Inside a robot's elbow, this part carries a plug block and grips five cables. It mounts on a cast rib with two M5 threads 24 mm apart; their midpoint is the datum, and the housing's floor is 10 mm below. The block is 94 x 44 mm, centred 32 above the datum, with M4 threads 84 apart, and two trunk cables enter it from behind. A split grommet that needs a 20 mm hole sits 68 above the datum. The lower half of the opening it is fitted through is a half circle of 64 mm radius, centred 50 above the datum. Pushing in a plug takes about 50 N. The room is closed and dry. Yearly need: 400.

Everything here lies in one plane, so a flat plate is enough: 2 mm DC01, cut by laser, tumbled so that its edges don't nick cables, and zinc plated.

A 72 x 28 mm window behind the block lets the trunks in and leaves just under 4 mm of steel beside the block's screw holes. The 20 mm hole above takes the grommet.

The plate is 100 mm wide at the block. Its lower corners are cut away to 44 mm, because square ones would stand 77 mm from the centre of the opening and not pass its 64. As cut, they pass.

Pushing a plug of the upper row bends the plate most at the foot of the window, where a strip 14 mm wide is left on each side. The last plug of the row sits 36 mm from the middle and the strips 43 mm, so the nearer strip takes up to (43 + 36) / 86 = 92% of the 50 N, or 46 N. With a lever of about 25 mm that gives 46 × 25 / (14 × 2² / 6) = 123 MPa, still below the 140 MPa or so at which the softest DC01 yields.

The part in build123d (millimetres):

```python
"""Junction plate. Sketch x runs across it and sketch y up; the datum, midway between the two M5 screws, lies at (0, 90)."""

from typing import NamedTuple
from build123d import *

UP, DOWN, FAR, NEAR, REAR, FRONT = (Vector(v) for v in ((0, 0, 1), (0, 0, -1), (0, 1, 0), (0, -1, 0), (1, 0, 0), (-1, 0, 0)))
CLEAR = {3: 3.4, 4: 4.5, 5: 5.5, 6: 6.6, 8: 9, 10: 11}
SHEET = 2
FOOT_SCREWS = (-12, 12)  # across the foot of a sheet bracket


class Holes(NamedTuple):
    """A pattern of like holes: their mouths, the way out of the metal, the size and the full depth."""
    at: list
    way: Vector
    d: float
    depth: float
    kind: str = "blind"  # blind, through, reamed, reamed through, tapped, tapped through
    pitch: float = 0  # of a fine thread


ELBOW_FLOOR = 80
JUNCTION_RIB_X, JUNCTION_RIB_HALF, JUNCTION_RIB_TOP = (12, 25), 24, 98  # on the floor, for the junction's plate


def outline(*points, radius=0):
    """A closed sketch through points, its corners rounded."""
    with BuildSketch() as sketch:
        with BuildLine():
            Polyline(*points, close=True)
        make_face()
        if radius:
            fillet(sketch.vertices(), radius)
    return sketch.sketch


JUNCTION_PLATE_HOLES = Holes([Vector(JUNCTION_RIB_X[1], y, JUNCTION_RIB_TOP - 8) for y in FOOT_SCREWS], REAR, 5, JUNCTION_RIB_X[1] - JUNCTION_RIB_X[0], "tapped through")


def holed(sketch, *holes):
    """A flat blank with round holes, given as (diameter, points)."""
    with BuildSketch() as blank:
        add(sketch)
        for d, points in holes:
            with Locations(*points):
                Circle(d / 2, mode=Mode.SUBTRACT)
    return blank.sketch


def on_centre_line(z, size, radius):
    """A rounded rectangle in the middle of the plate's width, its centre at height z."""
    with BuildSketch() as sketch:
        with Locations((0, z)):
            RectangleRounded(*size, radius)
    return sketch.sketch


JUNCTION_Z = 122
JUNCTION_PITCH = 84
JUNCTION_WINDOW = (72, 28)
LEAD_BUSH_D = 20
LEAD_BUSH_Z = 158
JUNCTION_POINTS = [(s * JUNCTION_PITCH / 2, JUNCTION_Z) for s in (-1, 1)]


def flat_piece(blank, thickness, *openings):
    """A piece cut from sheet, lying on z = 0."""
    with BuildPart() as piece:
        extrude(blank, amount=thickness, dir=UP)
        for opening in openings:
            extrude(opening, amount=thickness, dir=UP, mode=Mode.SUBTRACT)
    return piece.part


side = [(JUNCTION_RIB_HALF - 2, ELBOW_FLOOR + 2), (50, 106), (50, 146), (14, LEAD_BUSH_Z + 15)]
blank = holed(outline(*side, *[(-y, z) for y, z in side[::-1]], radius=4), (CLEAR[5], [(p.Y, p.Z) for p in JUNCTION_PLATE_HOLES.at]), (CLEAR[4], JUNCTION_POINTS), (LEAD_BUSH_D, [(0, LEAD_BUSH_Z)]))

result = flat_piece(blank, SHEET, on_centre_line(JUNCTION_Z, JUNCTION_WINDOW, 4))
```
